- Keeps a gear's grease out of the motor and brake beside it, in a closed robot joint.
- Datum: the housing's seat for the gear, a flat face in a 110 mm bore; plus is toward the gear.
- The gear is held by twelve M4 on a 102 mm circle, and may stand up to 0.6 mm off the seat.
- A lip seal, 35 × 42 × 4 mm, must be held on the motor shaft's 35 mm track, which runs from −3 to +7.5 mm.
- The motor's windings begin at −1.5 mm, inside a 76 mm bore.
- The gear is hollow there: 61 mm across, free to +20 mm.
- The shaft turns at 3,030 rpm.
- 18,000 a year

There is no room toward the windings, but plenty inside the gear. So the shield is a flat disc with a cup drawn toward the gear.

It is 0.5 mm stainless sheet, blanked, drawn and pierced. That fits under the gear, whose own twelve screws clamp it through 4.5 mm holes, so it needs no fasteners. At 109.8 mm it drops into the 110 mm bore and is centred by it.

The cup is 42 mm inside, for the seal to be pressed in, and 6.5 mm deep, which puts the seal on the shaft's track. Its floor stops the seal and has a 37 mm hole, 1 mm clear of the shaft all round. Inside radii of 1 mm at the floor and 2.5 mm at the mouth let the sheet draw without tearing; the larger one also leads the seal in.

The part in CadQuery (millimetres):

```python
"""Large grease shield. Its cup holds the lip seal that keeps the gear's grease from motor and brake.
The housing's seat for the gear is at z = -22.5, and the gear lies toward -z."""

import cadquery as cq

# size 25 strain wave gear
gear_r, gear_circle, gear_screws, screw = 55, 51, 12, 4
inner_seal = (35, 42, 4)
GEAR_SEAT = -23
SHIELD, SHIELD_CUP = 0.5, 6  # the grease shield's sheet, clamped under the gear, and the depth of its cup less that sheet

hole, rim, floor = inner_seal[0] / 2 + 1, gear_r - 0.1, GEAR_SEAT - SHIELD_CUP
wall, top = inner_seal[1] / 2, GEAR_SEAT + SHIELD
floor_bend, rim_bend = 1, 2.5  # bend radii on the motor's side

shield = (
    cq.Workplane("XZ")
    # the motor's side
    .moveTo(hole, floor)
    .lineTo(wall - floor_bend, floor)
    .tangentArcPoint((wall, floor + floor_bend), relative=False)
    .lineTo(wall, top - rim_bend)
    .tangentArcPoint((wall + rim_bend, top), relative=False)
    .lineTo(rim, top)
    # the gear's side
    .lineTo(rim, GEAR_SEAT)
    .lineTo(wall + rim_bend, GEAR_SEAT)
    .tangentArcPoint((wall + SHIELD, top - rim_bend), relative=False)
    .lineTo(wall + SHIELD, floor + floor_bend)
    .tangentArcPoint((wall - floor_bend, floor - SHIELD), relative=False)
    .lineTo(hole, floor - SHIELD)
    .close()
    .revolve(360, (0, 0), (0, 1))
)

screw_holes = (
    cq.Workplane("XY", origin=(0, 0, GEAR_SEAT))
    .polarArray(gear_circle, 0, 360, gear_screws)
    .circle(screw / 2 + 0.25)
    .extrude(2 * SHIELD, both=True)
)

result = shield.cut(screw_holes)
```
